- One of two upright rods on which the carriage of a seabed instrument slides.
- Datum: the top face of the lower block. The upper block's underside is 459 mm above it.
- Each block has a 20 mm H7 seat, 21 mm deep below and 20 mm deep above. A 9 mm hole, countersunk outside, runs on through the last 19 mm of the lower block and 20 mm of the upper.
- Plastic bushes with a fitted bore of about 20.1 mm run on the rod, without grease.
- The carriage can twist the rod's line with a couple of 39 N m anywhere along its travel.
- Sea water, 610 bar.
- Yearly need: six.

Bare sliding in sea water calls for a stainless surface, so the rod is 316 bright bar, ground centreless to 19.96 mm. That slips into the H7 seats by hand and leaves the bushes about 0.14 mm of play.

Strength isn't the limit. Even if the whole 39 N m bends one section, the stress is 39,000 / 781 = 50 MPa, a quarter of the yield of 316.

The length of 500 mm fills both seats to their floors, so the rods also set the distance between the blocks. Each end is faced and has an M8 thread 23 mm deep. A countersunk M8 × 40 screw through the lower block enters it by 21 mm and pulls the rod onto the floor of its seat. Chamfers of 1 mm lead the rod into the bushes without scoring them.

The model, in build123d:

```python
"""Guide rod. It stands on z = 0, the floor of the lower seat, 21 mm below the datum."""

from collections import namedtuple
from math import radians, tan
from build123d import *

UP = (0, 0, 1)
DOWN = (0, 0, -1)
PITCH = {3: 0.5, 4: 0.7, 5: 0.8, 6: 1, 8: 1.25}
DRILL_POINT = 140
LEAD_IN = 0.5
Drilling = namedtuple("Drilling", "kind at out d depth open thread", defaults=(False, None))


def tapped(at, out, size, depth, pitch=None, open=False):
    pitch = pitch or PITCH[size]
    core = round((size - pitch) * 20) / 20
    return Drilling("tapped", at, out, core, depth if open else depth + 3 * pitch, open, (size, pitch, depth))


def facing(at, out, x=None):
    """The place at a point whose z axis points along out."""
    return Location(Plane(origin=at, x_dir=x, z_dir=out))


def bevelled(points):
    """Corners (r, z), or (r, z, chamfer), as a plain list of points."""
    result = []
    for k, (r, z, *size) in enumerate(points):
        if not size:
            result.append((r, z))
            continue
        for other in (points[k - 1], points[(k + 1) % len(points)]):
            step = Vector(other[0] - r, other[1] - z).normalized() * size[0]
            result.append((r + step.X, z + step.Y))
    return result


def half_section(points):
    with BuildSketch(Plane.XZ) as sketch:
        Polygon(*bevelled(points), align=None)
    return sketch.sketch


def hole_section(hole):
    r, depth = hole.d / 2, hole.depth
    point = r / tan(radians(DRILL_POINT / 2)) if hole.kind in ("blind", "tapped") and not hole.open else 0
    if hole.kind == "sink":
        return [(0, 0), (0, -r), (r, 0)]
    if hole.kind == "seat":
        return [(0, 0), (0, -depth), (r, -depth), (r, -LEAD_IN), (r + LEAD_IN, 0)]
    if hole.thread:
        size, _, length = hole.thread
        beyond = [(r, -depth), (r, -length)] if length < depth else []
        return [(0, 0), (0, -depth - point), *beyond, (size / 2, -length), (size / 2, 0)]
    return [(0, 0), (0, -depth - point), (r, -depth), (r, 0)]


def drill(holes):
    """Cuts the holes out of the piece that is being built."""
    for hole in holes:
        cutter = Solid.revolve(half_section(hole_section(hole)).face(), 360, Axis.Z)
        add(facing(hole.at, hole.out) * cutter, mode=Mode.SUBTRACT)


ROD_D = 20
ROD_LENGTH = 500
ROD_FIT = 0.04
ROD_SECTION = [(0, 0), ((ROD_D - ROD_FIT) / 2, 0, 1), ((ROD_D - ROD_FIT) / 2, ROD_LENGTH, 1), (0, ROD_LENGTH)]
ROD_HOLES = [tapped((0, 0, 0), DOWN, 8, 23), tapped((0, 0, ROD_LENGTH), UP, 8, 23)]
section = ROD_SECTION
holes = ROD_HOLES

with BuildPart() as piece:
    revolve(half_section(section), Axis.Z)
    drill(holes)

result = piece.part
```
